Design the right-hand crank of a motorised arm trainer, 150 a year. Its inner face, the datum, sits on a shaft end with a square 12 mm across that tapers by 2 degrees a side going outward; an M6 end bolt with an 18 mm head draws the crank up. At 70 mm from the shaft's axis it holds a pin with a right-hand 9/16 x 20 thread, 13 mm long, whose 20 mm collar seats 14 mm outboard of the datum.

The drive gives up to 28 Nm. A patient can also pull with 300 N in any direction, acting 137 mm outboard of the datum. The machine's cover ends 13 mm inboard. Hands touch the crank, and it is wiped with disinfectant.

Both loads act far outboard, so they bend and twist the crank. About the crank's middle the pull makes 300 N x 130 mm = 39 Nm. The drive makes more: if one hand holds it up, it pushes that hand with 28 Nm / 0.07 m = 400 N, which twists the crank by 400 N x 130 mm = 52 Nm.

I mill it from 14 mm flat 6061-T6, which is light and stays uncoated, so the disinfectant must be one that doesn't attack bare aluminium. The hub has a 15 mm radius and the eye 12 mm, which leaves nearly 5 mm of metal round the pin's thread. A flute 10 mm wide and 3 mm deep runs along the outer face. Counting the whole width as only 11 mm thick there, the pull's bending gives about 75 MPa. The drive's twist gives about 66 MPa of shear, which counts as 114 MPa of tension. That is still less than half of the alloy's yield, at least 240 MPa.

The square is broached with the shaft's 2 degree taper, so the bolt pulls it tight and no play can hammer the soft aluminium. The inner face stays flat, which keeps the full 13 mm to the cover. Outer edges are rounded to 1.5 mm for the hands.

The part in CadQuery (millimetres):

```python
"""Right arm crank."""

from math import asin, cos, degrees, radians, sin
import cadquery as cq

TAPER = 2
ARM = dict(thick=14, square=12)
ARM.update(radii=(70,), hub=15, eye=12, edge=1.5, offset=0)  # the arm passes 12 over the screw heads that stand 1 proud of the cover, so that it can't shear a finger
ARM.update(thread=(14.29, 1.27, 13))  # 9/16 x 20, ISO 6695


def polar(r, angle):
    return r * cos(radians(angle)), r * sin(radians(angle))


def crank_outline(sizes):
    hub, eye, reach = sizes["hub"], sizes["eye"], sizes["radii"][-1]
    slope = 90 - degrees(asin((hub - eye) / reach))
    (hx, hy), (ex, ey) = polar(hub, slope), polar(eye, slope)
    return (
        cq.Workplane("XY", origin=(0, 0, sizes["offset"]))
        .moveTo(hx, hy)
        .threePointArc((-hub, 0), (hx, -hy))
        .lineTo(reach + ex, -ey)
        .threePointArc((reach + eye, 0), (reach + ex, ey))
        .close()
    )


FLUTE_W, FLUTE_DEPTH, FLUTE_ENDS = 10, 3, 20
sizes = ARM

top = sizes["offset"] + sizes["thick"]
crank = crank_outline(sizes).extrude(sizes["thick"]).faces(">Z").edges().fillet(sizes["edge"])

square_hole = cq.Workplane("XY").rect(sizes["square"], sizes["square"]).extrude(sizes["thick"], taper=TAPER)
crank = crank.cut(square_hole)

crank = (
    crank.faces(">Z")
    .workplane(origin=(0, 0, top))
    .pushPoints([(r, 0) for r in sizes["radii"]])
    .hole(sizes["thread"][0])
)

flute = (
    cq.Workplane("XY", origin=(sizes["radii"][0] / 2, 0, top))
    .slot2D(sizes["radii"][0] - 2 * FLUTE_ENDS + FLUTE_W, FLUTE_W)
    .extrude(-FLUTE_DEPTH)
)

result = crank.cut(flute)
```
